When a worn lifting frame is loaded, it pitches forward and its lower end pulls away from the wearer's back. This belt holds it there. At the middle of the back it is clamped on three M6 studs in a level row, 45 mm apart, and the frame pulls on them with up to 540 N. Half of that goes round each side to the front.

It must close at the front by hand, without tools, on waists from 850 to 1,050 mm; a typical one is 340 mm wide and 244 mm deep. Hook and loop tapes, 96 mm high, will be sewn to its overlapping ends, and a 100 mm high elastic strap goes round the outside. Under the strap, three upright stays of stiff webbing, 12 mm wide, 2 mm thick and 150 mm high, will be sewn to the belt's outside, two on the left and one on the right, to keep it from rolling up into a cord. It is worn over work clothes all day. We need 20 a year.

Stretch is the enemy: an elastic belt would let the frame lean away before it took any load. I use woven polyester, 3 mm thick, cut with its warp along the waist. At 270 N a side, the stress is only 270 / (150 × 3) = 0.6 MPa.

Held flat by the stays, the height of 150 mm spreads the pull over the body and leaves 25 mm or more above and below both strap and tapes.

On the typical waist the ends overlap by about 200 mm. The left end stops 20 mm past the front middle, and the right end runs on beneath it round the left side. At 1,050 mm some 110 mm of overlap is left for the tapes.

Three 6.6 mm holes at the back take the studs. The belt is cut flat by laser, which needs no die for 20 a year.

The model, in build123d:

```python
"""Belt."""

import math
from build123d import *

RIGHT, LEFT = -1, 1  # the wearer's sides, as the sign of x
TUBE = 25
M6_CLEAR = 6.6
WAIST_BOLT_PITCH = 45
BELT_HEIGHT = 150
BELT_THICK = 3
WAIST_WIDTH, WAIST_DEPTH, WAIST_BACK_R, WAIST_FRONT_R = 340, 244, 110, 130  # inside the belt
BAND_END = 20
BAND_TAIL = 5
TUCK_ANGLE = 60  # the right ends run on under the left ones, for a lap of 200 and waists of 800 to 1100
TAPE_THICK = 1


def sin(angle):
    return math.sin(math.radians(angle))


def cos(angle):
    return math.cos(math.radians(angle))


WAIST_BOLTS = (-WAIST_BOLT_PITCH, 0, WAIST_BOLT_PITCH)


def band(plane, corners, radii, thickness, width):
    """A strip of that width about the plane, along a line of corners with these middle radii."""
    with BuildPart() as strip:
        with BuildSketch(plane):
            with BuildLine() as middle:
                FilletPolyline(*corners, radius=radii)
            trace(middle.line, thickness)
        extrude(amount=width / 2, both=True)
    return strip.part


BELT_LAP = BELT_THICK + 2 * TAPE_THICK
FRONT_MIDDLE = {RIGHT: WAIST_WIDTH / 2 - WAIST_FRONT_R, LEFT: WAIST_WIDTH / 2 - WAIST_FRONT_R - BELT_LAP}  # from the middle to where each front curve begins


def front_turn(side, front, r, angle):
    """The corner and the end of a band that leaves the front and runs that far round one side."""
    run = r * math.tan(math.radians(angle / 2))
    return [(side * (FRONT_MIDDLE[side] + run + reach * cos(angle)), front + reach * sin(angle)) for reach in (0, run + BAND_TAIL)]


def waist_line(out, right, left, stays=0):
    """A band's middle line, that far outside the waist, from its right end round the back to its left end; it stands off over any stays, and at the front its ends lie further out by the given rises."""
    front, r = -WAIST_DEPTH - out - stays, WAIST_FRONT_R + out + stays
    right_x, left_x = -FRONT_MIDDLE[RIGHT] - r, FRONT_MIDDLE[LEFT] + r + left
    tuck = front_turn(LEFT, front - right, r + right, TUCK_ANGLE)[::-1]
    corners = [*tuck, (right_x, front - right), (right_x, out), (left_x, out), (left_x, front - left), (-BAND_END, front - left)]
    return corners, [r + right, r, WAIST_BACK_R + out, WAIST_BACK_R + out, r + left]


BELT_LINE = waist_line(BELT_THICK / 2, 0, BELT_LAP)
line = BELT_LINE
thickness = BELT_THICK
height = BELT_HEIGHT

with BuildPart() as waist:
    add(band(Plane.XY, *line, thickness, height))
    with BuildSketch(Plane.XZ):
        with Locations(*[(x, 0) for x in WAIST_BOLTS]):
            Circle(M6_CLEAR / 2)
    extrude(amount=TUBE, both=True, mode=Mode.SUBTRACT)

result = waist.part
```
